Once a stator slot is full of wire, something must close it toward the rotor, insulate it and keep the wires in. The slot is 47.8 mm long and opens to the rotor through a 2.2 mm gap; behind the gap's lips, 29.6 mm from the motor's axis, it is 6.0 mm wide and widens by 10 degrees a side. Its walls carry a 0.25 mm liner that starts at 29.9 mm and stands out 2.5 mm beyond each end. The uppermost wires lie from 29.9 mm outward. Expect 155 °C, a 320 V supply and a soaking in resin; 108,000 a year.

Only 0.3 mm lies between the lips and the first wires, so a solid stick won't go in. I use 0.25 mm PET film faced with aramid, good for 180 °C, cut on a steel-rule die and folded hot to a shallow U.

The back rests behind the lips. It is about 5.5 mm wide against a 2.2 mm gap, so it overlaps the steel by some 1.6 mm on each side and can't be pushed out. The legs run down inside the liner to 32.2 mm from the axis. They lap it by 2.3 mm, and a stray wire finds no straight path to the steel.

At 52.8 mm it is as long as the liner, so the lap continues past the sheets. The folds make it stiff enough to be pushed along the slot from one end.

CAD program (CadQuery, mm):

```python
"""Slot wedge."""

import math
import cadquery as cq

STACK_L = 50.8
END_PLATE_T = 1.5
IRON_L = STACK_L - 2 * END_PLATE_T
SLOTS = 18
SLOT_ANGLE = 360 / SLOTS
TOOTH_W = 4.4
SLOT_TOP = 29.6
LINER_T, CUFF = 0.25, 2.5
WEDGE = (SLOT_TOP, 32.2, LINER_T, 0.75)  # laps the liner by 2.3


def slope(degrees):
    return math.tan(math.radians(degrees))


def slot_half(reach, inset=0.0):
    """Half the width of the slot that lies along x, between parallel teeth."""
    return reach * slope(SLOT_ANGLE / 2) - (TOOTH_W / 2 + inset) / math.cos(math.radians(SLOT_ANGLE / 2))


def slot_outline(near, far, inset, near_r):
    """The slot between two radii, so far inside the teeth, with the corners at the near end rounded."""
    points = [(reach, side * slot_half(reach, inset)) for reach, side in ((near, -1), (far, -1), (far, 1), (near, 1))]
    return cq.Sketch().polygon(points + points[:1]).vertices("<X").fillet(near_r).reset()


def slot_film(back, tip, inset, radius):
    """A strip folded to a U in the slot along x; z = 0 is the middle of the stack."""
    half_l = IRON_L / 2 + CUFF
    outer = slot_outline(back, tip, inset, radius)
    inner = slot_outline(back + LINER_T, tip, inset + LINER_T, radius - LINER_T)
    return (
        cq.Workplane("XY")
        .placeSketch(outer)
        .extrude(half_l, both=True)
        .cut(cq.Workplane("XY").placeSketch(inner).extrude(half_l, both=True))
    )


result = slot_film(*WEDGE)
```
